Along the right side wall of a steel wall cabinet, something must carry the right edges of two front panels, a side trim and a bottom trim, which come off for service and leave no access behind them. Measured from the wall's inner face, the box's mid-height and its outer back, their M6 screws stand 31.4 mm from the wall, at heights of -1,040 and -816 mm (bottom trim) and -691, 20 and 731 mm (side trim), and the panels' back faces lie at a depth of 257.1 mm; the panels start 23.9 mm from the wall, since the box's front rim overhangs that strip. The wall is 1.9 mm steel, the five screws share about 80 N of panel weight, the space runs from the bottom wall at -1,090 mm to another support at 825 mm, and 2,000 are needed a year.

The panels begin 23.9 mm from the wall, so the support has to reach out past the rim. I make it an angle in 1.9 mm DC01 sheet, with a 42 mm flange facing forward and a 25 mm leg lying on the wall. That gives the panels 18 mm to rest on. The leg matches the wall's thickness and is spot welded to it, then coated with the box.

Nobody can hold a nut behind a fitted panel, so the threads are in the rail. Plain sheet would give an M6 screw less than two turns. The turret punch therefore draws each hole 1.5 mm through before tapping, which makes 3.4 mm of thread.

One piece, 1,885 mm long, serves both panels and keeps their five screws in one line. It ends 10 mm above the bottom wall and 20 mm below the next support.

CAD program (CadQuery, mm):

```python
"""Right rail. x runs from the box's middle (the wall's inner face is x = WALL_X), y up from its mid-height, and z forward from the panels' back faces, 257.1 from the box's outer back."""

import cadquery as cq

SHEET = 1.9  # 14 gauge; an inner bend radius is one thickness, unless it is named
COLLAR_H = 1.5  # of a hole that is drawn through and tapped
BOX_X = 558.8
WALL_X = BOX_X - SHEET
TRIM_SCREW_X, SIDE_SCREW_YS = 525.5, (-691, 20, 731)
BOTTOM_SCREW_YS = (-1040, -816)
RAIL_W = 42
RAIL_LEG = 25
RAIL_YS = (-1080, 805)


def collars(body, points, d, t, h=COLLAR_H):
    """Tapped holes in a sheet whose upper face holds the points, drawn through to its underside."""
    top = cq.Workplane("XY").pushPoints(points)
    bosses = top.circle((d + t) / 2).extrude(-(t + h), combine=False)
    holes = top.circle(d / 2).extrude(-(t + h), combine=False)
    return body.union(bosses).cut(holes)


ys = RAIL_YS
screw_ys = BOTTOM_SCREW_YS + SIDE_SCREW_YS

part = (
    cq.Workplane("XZ", origin=(0, ys[0], 0))
    .moveTo(WALL_X, -RAIL_LEG)
    .lineTo(WALL_X, -2 * SHEET)
    .tangentArcPoint((-2 * SHEET, 2 * SHEET))
    .lineTo(WALL_X - RAIL_W, 0)
    .lineTo(WALL_X - RAIL_W, -SHEET)
    .lineTo(WALL_X - 2 * SHEET, -SHEET)
    .tangentArcPoint((SHEET, -SHEET))
    .lineTo(WALL_X - SHEET, -RAIL_LEG)
    .close()
    .extrude(-(ys[1] - ys[0]))
)
part = collars(part, [(TRIM_SCREW_X, y) for y in screw_ys], 6, SHEET)

result = part
```
